Beside the right heel, on the outside of the shoe, this block passes an exoskeleton's leg load from the ankle into a plate under the foot. Sizes run from the ankle's roll pin, an 8 × 20 mm shoulder screw with an M6 thread that lies fore and aft. An eye 10 mm thick, with 1 mm bush flanges on both faces, rolls 30° each way on it and must then butt on a floor 12.5 mm below. The plate's top lies 22 mm below the pin, and the shoe's flank 50 mm inboard. M4 screws come up through the plate 92 mm behind (10 outboard and 34 inboard), 28 behind (9 outboard) and 11 ahead (33 inboard). A strap anchor needs an M4 thread in the inboard flank, 24.5 behind and 6 below. The leg presses with 800 N. Mud and rain are usual; 100 a year.

The plate's screws reach from 92 mm behind the pin to 11 ahead, so the block is 116 mm long, though the ankle needs only its front end.

It is milled from 6061, which is enough here. The pin's shoulder bears on 2.85 mm of the rear cheek, and 400 N there gives 18 MPa. The fork is 12.3 mm wide, open to the outside, with its floor 12.5 mm below the pin as the roll stop. The screw's head sinks into the front face.

The block is 56 mm wide and 32 high. It is hollowed from below, down to a roof of 1.8 mm and 1.5 at the thinnest wall, with solid metal left round the pin and the screws. The inboard flank ends 10 mm short of the shoe, which leaves room for the strap's anchor. The outer flank has a shallow sunk panel.

CAD program (CadQuery, mm):

```python
"""Right heel block. X runs forward, Y toward the shoe, Z up from the underside of the tread; the roll pin lies along X at Y = 0, Z = 30."""

import cadquery as cq

HINGE_PLAY = 0.3
BUSH_FLANGE = 1
FORK_LEAD = 1
EYE_T = 10
ANKLE_STOP, ROLL_Z, ANKLE_LINK_W, ANKLE_HEAD_DEPTH = 12.5, 30, 36, 7
TREAD_T = 3
SOLE_T = 5
STRAP_Z = 24
BLOCK_X, BLOCK_Y, BLOCK_TOP, BLOCK_WALL = (-98, 18), (-16, 40), 40, 1.8
BLOCK_PANEL, BLOCK_PANEL_DEPTH = ((-92, -10), (14, 34)), 1
BLOCK_SCREWS = [(-92, -10), (-92, 34), (-28, -9), (11, 33)]
FOOT_STRAPS = {"Heel": (-24.5, -62, 70, 36), "Instep": (42, 36, 70, 36), "Toe": (147, 4, 40, 20)}  # screw, lean, rise above the screw, bend
PITCH = {2: 0.4, 2.5: 0.45, 3: 0.5, 4: 0.7, 5: 0.8, 6: 1, 8: 1.25, 10: 1.5}


def outline(corners, z0, z1):
    """A block from z0 to z1 inside corners (x, y, radius)."""
    body = (
        cq.Workplane("XY", origin=(0, 0, z0))
        .polyline([(x, y) for x, y, radius in corners])
        .close()
        .extrude(z1 - z0)
    )
    for x, y, radius in corners:
        corner = cq.selectors.NearestToPointSelector((x, y, (z0 + z1) / 2))
        body = body.edges("|Z").edges(corner).fillet(radius)
    return body


def slab(x, y, z, radius, along="|Z"):
    """A block between pairs of limits, with its corners rounded about one axis."""
    return (
        cq.Workplane("XY")
        .box(x[1] - x[0], y[1] - y[0], z[1] - z[0], centered=False)
        .edges(along)
        .fillet(radius)
        .translate((x[0], y[0], z[0]))
    )


def taps(mouth, d, depth, at):
    """Blind threads from the mouth plane, with the tap drill three pitches deeper."""
    thread = mouth.pushPoints(at).circle(d / 2).extrude(depth)
    drill = mouth.pushPoints(at).circle((d - PITCH[d]) / 2).extrude(depth + 3 * PITCH[d])
    return thread.union(drill)


ANKLE_GAP = EYE_T + 2 * BUSH_FLANGE + HINGE_PLAY
ANKLE_HEAD = ANKLE_LINK_W / 2 - ANKLE_HEAD_DEPTH


def ankle_pin_seat():
    """ISO 7379 shoulder screw 8 x 20: head, shoulder and lead-in, then the M6 thread and its tap drill."""
    shoulder, thread = ANKLE_HEAD - 20, ANKLE_HEAD - 32.5
    drill = (6 - PITCH[6]) / 2
    return (
        cq.Workplane("XY", origin=(0, 0, ROLL_Z))
        .polyline([
            (ANKLE_LINK_W / 2, 0),
            (ANKLE_LINK_W / 2, 13.5 / 2),
            (ANKLE_HEAD, 13.5 / 2),
            (ANKLE_HEAD, 4 + 0.3),
            (ANKLE_HEAD - 0.3, 4),
            (shoulder, 4),
            (shoulder, 3),
            (thread, 3),
            (thread, drill),
            (thread - 3 * PITCH[6], drill),
            (thread - 3 * PITCH[6], 0),
        ])
        .close()
        .revolve(360, (0, 0), (1, 0))
    )


BLOCK_Z = TREAD_T + SOLE_T


def make_right_heel_block():
    (rear, front), (outer, inner), roof, wall = BLOCK_X, BLOCK_Y, BLOCK_TOP - BLOCK_WALL, BLOCK_WALL
    strap, boss, cheek, panel = FOOT_STRAPS["Heel"][0], 11, -ANKLE_GAP / 2 - 3, outer + BLOCK_PANEL_DEPTH - 0.3

    fork = slab((-ANKLE_GAP / 2, ANKLE_GAP / 2), (outer - 10, 26), (ROLL_Z - ANKLE_STOP, BLOCK_TOP), 4.5)
    block = (
        slab((rear, front), (outer, inner), (BLOCK_Z, BLOCK_TOP), 5)
        .cut(fork)
        .faces(">Z").edges().chamfer(FORK_LEAD)
        .faces("<Z").edges().chamfer(0.5)
    )

    # the hollow, less the bosses of pin and screws
    hollow = [
        (rear + boss, panel + wall, 5.2),
        (strap - 9, panel + wall, 5.2),
        (strap - 9, 8, 4),
        (cheek, 8, 5.2),
        (cheek, inner - boss, 5.2),
        (strap - 6, inner - boss, 2),
        (strap - 6, inner - wall, 5.2),
        (rear + boss, inner - wall, 5.2),
        (rear + boss, inner - boss, 3),
        (rear + wall, inner - boss, 5.2),
        (rear + wall, outer + boss, 5.2),
        (rear + boss, outer + boss, 3),
    ]
    block = block.cut(outline(hollow, BLOCK_Z, roof))
    for start, flank in ((strap + 1.5, panel + wall), (2 * strap, -3)):  # under the pin's thread and beside the fork
        block = block.cut(slab((start, cheek), (flank, inner / 2), (BLOCK_Z, ROLL_Z - 7), 5.2))
    block = block.cut(slab((-boss, ANKLE_GAP / 2), (inner - wall - 9, inner - wall), (BLOCK_Z, ROLL_Z), 4.2))

    panel_x, panel_z = BLOCK_PANEL
    block = block.cut(slab(panel_x, (outer, outer + BLOCK_PANEL_DEPTH), panel_z, 3.2, "|Y"))

    return (
        block
        .cut(ankle_pin_seat())
        .cut(taps(cq.Workplane("XY", origin=(0, 0, BLOCK_Z)), 4, 9, BLOCK_SCREWS))
        .cut(taps(cq.Workplane("XZ", origin=(0, inner, 0)), 4, 6.5, [(strap, STRAP_Z)]))
    )


result = make_right_heel_block()
```
